A small servo rotor turns at up to 6000 rpm and is balanced by adding dabs of putty near both ends, for which it needs a ring at each end, 200,000 a year. The ring goes over a 12.05 mm shaft seat and lies against a steel core of 19.5 mm diameter, whose magnets stand 1.8 mm higher and are pushed against the ring while their glue cures. A glass thread band is wound over magnets and rings together, and at the front there are 3.75 mm between the core and the nearest bearing.

Steel would be cheaper, but across the magnets' ends it would short part of their field from pole to pole. Brass doesn't, and it blanks cleanly from strip.

The outside is 23.1 mm, level with the magnets' crowns, so the band runs on without a step. The bore of 12.15 mm slides over the seat, and glue holds the ring. At 2 mm thick it makes a firm stop for the magnets and leaves 1.75 mm to the bearing.

Eight holes of 1.6 mm on a 17.6 mm circle take the putty. They lie just inside the core's edge, so the steel closes them behind and they become pockets. Each holds only about 4 mm³, which is enough for fine corrections; core and magnets have to run nearly true by themselves. The part is flat and the same on both faces, so it can't be fitted wrongly.

The model, in CadQuery:

```python
"""Balance ring."""

import cadquery as cq

CORE_D = 19.5
MAGNET_T = 1.8
CROWN_D = CORE_D + 2 * MAGNET_T
BALANCE_T, BALANCE_BORE, BALANCE_HOLES, BALANCE_HOLE_D, BALANCE_PCD = 2, 12.15, 8, 1.6, 17.6

result = (
    cq.Workplane("XY")
    .circle(CROWN_D / 2)
    .circle(BALANCE_BORE / 2)
    .extrude(BALANCE_T)
    .faces(">Z")
    .workplane(origin=(0, 0, BALANCE_T))
    .polarArray(BALANCE_PCD / 2, 0, 360, BALANCE_HOLES)  # for balancing putty
    .hole(BALANCE_HOLE_D)
)
```
